- Mounts a bought pneumatic gripper on the tool adapter of an arm.
- Datum: front face of the adapter; z forward, angles from x toward y.
- Adapter: 206 mm outside, 178 bore, floor 55 behind its face; six M6 threads, 11 deep, on a 190 circle, the first at 30°.
- Gripper: 148 mm mounting face with four M6 threads, 14 deep, on a 120 circle, the first at 45°, which can be reached only from behind. Its cylinder, 99.9 mm across, stands 70 behind that face.
- A 4 mm air hose comes forward at radius 82, 220° round.
- Load: gripper and workpiece, 19 kg at 3 g = 560 N, 120 mm ahead of the gripper's face.
- Coolant and chips; 150 a year.

The gripper's cylinder is 70 mm long and the adapter only 55 mm deep, so the plate must hold the gripper at least 15 mm forward. At 21 mm thick it leaves 6 mm behind the cylinder.

It is a round part, turned from aluminium 6061-T6: 206 mm outside to match the adapter, with a 3 mm spigot in the 178 mm bore and a 100 mm bore that centres the cylinder.

The gripper is screwed on first, from behind, where the heads disappear into the adapter. Then six M6 screws on the 190 mm circle go in from the front, outside the gripper's face. The load pulls on each gripper screw with at most 560 × 0.12 / (2 × 0.06) = 560 N, which is little for M6.

A 6 mm hole passes the hose. Six notches, 9 mm high, lie in the back edge between the screws.

CAD program (CadQuery, mm):

```python
"""Gripper plate. The adapter's front face lies at z = 127; z runs forward."""

import math
import cadquery as cq

LEAD = 1
RUN = 0.1
CLEAR = {6: 6.6}  # ISO 273
ADAPTER_BORE, ADAPTER_END = 178, 127
ADAPTER_BOLTS = (190, 6, 6)
PLATE_D, PLATE_T, PLATE_BORE = 206, 21, 100
PLATE_NOTCH = (120, 12, 9)
PLATE_BOLTS = (120, 4, 6)
GRIPPER_D, GRIPPER_PORT = 140, (220, 18)
ELBOW_MOUTH = (12, 13)  # the air fitting on the gripper's side
HOSE_D = 6


def polar(r, angle):
    return r * math.cos(math.radians(angle)), r * math.sin(math.radians(angle))


HOSE_WAY = polar(GRIPPER_D / 2 + ELBOW_MOUTH[0], GRIPPER_PORT[0])

bore, pilot, rim = PLATE_BORE / 2, (ADAPTER_BORE - RUN) / 2, PLATE_D / 2
back, face = ADAPTER_END, ADAPTER_END + PLATE_T

outline = [
    (bore, back - 2.5),
    (bore + 0.5, back - 3),
    (pilot - 0.5, back - 3),
    (pilot, back - 2.5),
    (pilot, back),
    (rim - 0.5, back),
    (rim, back + 0.5),
    (rim, face - LEAD),
    (rim - LEAD, face),
    (bore + 0.5, face),
    (bore, face - 0.5),
]
plate = cq.Workplane("XZ").polyline(outline).close().revolve(360, (0, 0, 0), (0, 1, 0))

# bolt circles, the first hole half a step off the x axis
for d, count, size in (ADAPTER_BOLTS, PLATE_BOLTS):
    plate = (
        plate.copyWorkplane(cq.Workplane("XY", origin=(0, 0, face)))
        .polarArray(d / 2, 180 / count, 360, count)
        .hole(CLEAR[size])
    )

plate = (
    plate.copyWorkplane(cq.Workplane("XY", origin=(0, 0, face)))
    .pushPoints([HOSE_WAY])
    .hole(HOSE_D)
)

d, bite, deep = PLATE_NOTCH
notches = (
    cq.Workplane("XY", origin=(0, 0, back - 1))
    .polarArray((PLATE_D + d) / 2 - bite, 0, 360, 6)
    .circle(d / 2)
    .extrude(deep + 1)
)

result = plate.cut(notches)
```
